A clean bench stands on two welded side frames. This part is the front upright of one frame.
- It joins a bottom rail and a top rail, both 30 mm square steel tube with a 1.5 mm wall. Their outer faces are 555 mm apart.
- Both rails end in a 45 degree cut that faces the upright, and the joints are ground flush.
- It carries up to 400 N downward, and 50 N sideways at its top when someone pushes the parked bench.
- The rails have holes that let gas out of the frame during welding and coating.
- A seated user's shins may touch it, so it needs smooth faces.
- The frame is painted after welding. 2,000 are needed a year.

The rails' mitred ends ask for the same section here, so I take 30 mm square S235 tube with a 1.5 mm wall and saw both ends at 45 degrees. It is 555 mm long on the outside face and 495 on the inside. The mitres leave no open tube end to cap.

The downward load is trivial: 400 N on 171 mm² is under 3 MPa. The sideways push matters more. 50 N at 555 mm gives 27.8 Nm, and on a section modulus of 1,548 mm³ that is 18 MPa, far below the 235 MPa yield. A thicker wall would only add mass.

I drill nothing. The hollow opens through the mitres into the rails, which are vented already, and plain faces suit a place where shins touch. The saw is the only machine it needs before welding.

The part in CadQuery (millimetres):

```python
"""Front leg."""

import cadquery as cq

TUBE, WALL, TUBE_R = 30, 1.5, 1.5  # square tube
HALF = TUBE / 2
STAND_H = 555

length = STAND_H

tube = (
    cq.Workplane("YZ", origin=(-HALF, 0, 0))
    .rect(TUBE, TUBE)
    .extrude(length + TUBE)
    .edges("|X")
    .fillet(TUBE_R)
)
bore = (
    cq.Workplane("YZ", origin=(-TUBE, 0, 0))
    .rect(TUBE - 2 * WALL, TUBE - 2 * WALL)
    .extrude(length + 2 * TUBE)
)

# 45 degree mitres at both ends, long side at -Y
mitres = (
    cq.Workplane("XY")
    .polyline([
        (-HALF, -TUBE),
        (length + HALF, -TUBE),
        (length - 3 * HALF, TUBE),
        (3 * HALF, TUBE),
    ])
    .close()
    .extrude(TUBE, both=True)
)

result = tube.cut(bore).intersect(mitres)
```
